A servo motor's encoder needs a removable cover that also carries the encoder's socket. Stations are measured back from the motor's mounting face, heights from its axis.

- Seats at station 172 on four bosses with M4 threads, on a 109 mm circle at 45°. A spigot 84.6 mm across centres it, up to station 174.5. A gasket lies round the spigot in a gap of 1.2 mm.
- Inside: encoder 56 mm across, to station 207, with a wire loop behind it to about 218.
- Cooling fins start 52 mm from the axis on both sides and below, up to station 183.
- Socket on top at station 199, flange underside 64 mm up: 50.8 mm square, four M4 x 12 screws 39.7 mm apart with bonded washers 1 mm thick under their heads, body 36 mm across and 5 deep, solder cups 10 deep. It needs a seal of 1.5 mm sheet and an earth contact.
- Nothing behind station 250. IP65, 40 °C air, 6,000 a year.

Thin walls and a shape open at one end suit die casting, in A380. The core draws out at the rim and the outer die half off the back, with 1° of draft outside and 1.5° inside. The wall is 3.5 mm and the back 3 mm, which puts the end at station 225, clear of the wire loop.

The round body grows a tower 54 mm wide, whose milled top takes the socket. The roof leaves about 6 mm of thread or more for the socket's screws, and is cored 2.5 mm thinner between them. Those threads run through to the inside. The bonded washers stop water at the screws' heads; against water from under the flange, the gasket's recess has an ear round each screw. It is 1.2 mm deep, which sets the squeeze, and the flange seats on bare metal round it for earthing.

Four lugs, 5 mm thick, take the cover's screws outside the seal. Twenty-one ribs reach a radius of 50 mm and stay clear of the fins.

CAD program (FreeCAD, mm):

```python
"""Rear cover."""

import math
import FreeCAD as App
import Part
from FreeCAD import Vector

DRAFT, STOCK = 1, 0.6               # die castings: degrees, and metal left for machining
GASKET_GAP = 1.2
COVER_Z, COVER_R, COVER_WALL = (172, 225), 46, 3.5
COVER_RIB_PITCH, COVER_RIBS, COVER_RIB_R, COVER_RIB_W, COVER_RIB_Z = 360 / 27, 21, 50, 3.6, 222.5
COVER_CIRCLE = 109
LUG_R = 5.5
LUG_T = 5
TOWER_W = 54
TOWER_TOP = 64
SIGNAL_Z = 199
SOCKET_SCREWS = 39.7
SOCKET_HOLE = 37
SOCKET_RECESS = 47
EAR_RECESS_W = 9.5
TOWER_ROOF, TOWER_VAULT = 7, (32, 2.5)                  # the roof under the socket's screws; how wide and deep it is cored out between them

rim, end = COVER_Z[0] - STOCK, COVER_Z[1]               # the drafts start at the rim as cast, the solids at the machined face


def polar(radius, degrees):
    return radius * math.cos(math.radians(degrees)), radius * math.sin(math.radians(degrees))


def turned(point, degrees):
    c, s = polar(1, degrees)
    return point[0] * c - point[1] * s, point[0] * s + point[1] * c


def slope(depth, degrees=DRAFT):
    return depth * math.tan(math.radians(degrees))


def blade(angle):
    """A radial rib, drafted on its sides and its outer face."""
    sections = []
    for z in (COVER_Z[0], COVER_RIB_Z):
        shrink = slope(z - rim)
        inner, outer, half = COVER_R - 2, COVER_RIB_R - shrink, COVER_RIB_W / 2 - shrink
        sections.append(Part.makePolygon([Vector(inner, -half, z), Vector(outer, -half, z), Vector(outer, half, z),
                                          Vector(inner, half, z), Vector(inner, -half, z)]))
    rib = Part.makeLoft(sections, True, True)
    rib.rotate(Vector(0, 0, 0), Vector(0, 0, 1), angle)
    return rib


QUARTERS = (0, 90, 180, 270)
COVER_SCREWS = [polar(COVER_CIRCLE / 2, 45 + a) for a in QUARTERS]
SOCKET_HOLES = [turned((SOCKET_SCREWS / 2, SOCKET_SCREWS / 2), a) for a in QUARTERS]


def keyhole(inset=0.0, top=TOWER_TOP, corner=3, vault=()):
    """The outline of the rear cover: a round body with a tower for the receptacle.

    It is a list of arcs, to be joined by lines: centre x and y, radius (negative
    where the outline is hollow), and the directions of the outward normal at its ends.
    """
    radius, half = COVER_R - inset, TOWER_W / 2 - inset
    neck = math.degrees(math.acos(half / radius))
    neck_y = math.sqrt(radius ** 2 - half ** 2)
    right = [(half - corner, top - corner, corner, 0, 90), *vault]
    left = [(-x, y, r, 180 - b, 180 - a) for x, y, r, a, b in reversed(right)]
    return right + left + [(-half, neck_y, 0, 180, 180 - neck),
                           (0, 0, radius, 180 - neck, 360 + neck),
                           (half, neck_y, 0, neck, 0)]


def drafted(outline, top, degrees):
    """A solid on an outline of arcs, narrowing from the rim upwards."""
    sections = []
    for z in (COVER_Z[0], top):
        inset = slope(z - rim, degrees)
        arcs = []
        for x, y, r, a, b in outline:
            arcs.append([Vector(x, y, z) + Vector(*polar(r - inset, angle), 0) for angle in (a, (a + b) / 2, b)])
        edges = []
        for arc, following in zip(arcs, arcs[1:] + arcs[:1]):
            edges.append(Part.Arc(*arc).toShape())
            if arc[2].distanceToPoint(following[0]) > 1e-5:
                edges.append(Part.LineSegment(arc[2], following[0]).toShape())
        sections.append(Part.Wire(edges))
    return Part.makeLoft(sections, True, True)


def cover_lug(angle):
    sections = []
    for z in (COVER_Z[0], COVER_Z[0] + LUG_T):
        inset = slope(z - rim, 2 * DRAFT)
        inner, centre, r = COVER_R - 3 + inset, COVER_CIRCLE / 2 + 0.5, LUG_R - inset
        a, b, c, d = Vector(inner, -r, z), Vector(centre, -r, z), Vector(centre, r, z), Vector(inner, r, z)
        sections.append(Part.Wire([
            Part.LineSegment(a, b).toShape(),
            Part.Arc(b, Vector(centre + r, 0, z), c).toShape(),
            Part.LineSegment(c, d).toShape(),
            Part.LineSegment(d, a).toShape(),
        ]))
    lug = Part.makeLoft(sections, True, True)
    lug.rotate(Vector(0, 0, 0), Vector(0, 0, 1), angle)
    return lug


def cover_room():
    width, depth = TOWER_VAULT
    roof = TOWER_TOP - TOWER_ROOF
    tangent = 3 * math.tan(math.radians(45 / 2))
    vault = [(width / 2 + tangent, roof + 3, -3, 90, 45),
             (width / 2 - depth - tangent, roof + depth - 3, 3, 45, 90)]
    room = drafted(keyhole(COVER_WALL, roof, 3, vault), end - 3, 1.5 * DRAFT)
    return room.makeFillet(1, [e for e in room.Edges if e.CenterOfMass.z > end - 3 - 0.01])


def rear_cover_casting():
    casting = drafted(keyhole(top=TOWER_TOP + slope(end - rim) + STOCK / 2), end, DRAFT)
    casting = casting.makeFillet(1.5, [e for e in casting.Edges if e.CenterOfMass.z > end - 0.01])
    ribs = [blade(-90 + COVER_RIB_PITCH * (k - COVER_RIBS // 2)) for k in range(COVER_RIBS)]
    casting = casting.multiFuse(ribs).removeSplitter()
    # the upright edges where the ribs meet the body
    roots = [e for e in casting.Edges
             if e.Length > (end - rim) / 2
             and max(v.Z for v in e.Vertexes) < COVER_RIB_Z + 0.1
             and math.hypot(e.CenterOfMass.x, e.CenterOfMass.y) < COVER_R]
    casting = casting.makeFillet(0.6, roots)
    casting = casting.multiFuse([cover_lug(45 + a) for a in QUARTERS]).removeSplitter()
    return casting.cut(cover_room())


def eared(d, width, depth):
    """A disc with an ear round each of a receptacle's screws, sunk below the XY plane."""
    down = Vector(0, 0, -1)
    disc = Part.makeCylinder(d / 2, depth, Vector(0, 0, 0), down)
    parts = [Part.makeCylinder(width / 2, depth, Vector(x, y, 0), down) for x, y in SOCKET_HOLES]
    length = 2 * math.hypot(*SOCKET_HOLES[0])
    for angle in (45, 135):
        bar = Part.makeBox(length, width, depth, Vector(-length / 2, -width / 2, -depth))
        bar.rotate(Vector(0, 0, 0), Vector(0, 0, 1), angle)
        parts.append(bar)
    return disc.multiFuse(parts).removeSplitter()


tower = App.Placement(Vector(0, TOWER_TOP, SIGNAL_Z), App.Rotation(Vector(1, 0, 0), -90)).toMatrix()
cover = rear_cover_casting()
cover = cover.cut(Part.makeBox(120, 20, 100, Vector(-60, TOWER_TOP, 150)))

down = Vector(0, 0, -1)
cover = cover.cut(Part.makeCylinder(SOCKET_HOLE / 2, TOWER_ROOF + 2, Vector(0, 0, 0), down).transformed(tower))
for x, y in SOCKET_HOLES:
    cover = cover.cut(Part.makeCylinder(4 / 2, TOWER_ROOF + 2, Vector(x, y, 0), down).transformed(tower))
cover = cover.cut(eared(SOCKET_RECESS, EAR_RECESS_W, GASKET_GAP).transformed(tower))
for x, y in COVER_SCREWS:
    cover = cover.cut(Part.makeCylinder(4.5 / 2, LUG_T, Vector(x, y, COVER_Z[0])))

result = cover.removeSplitter()
Part.show(result)
```
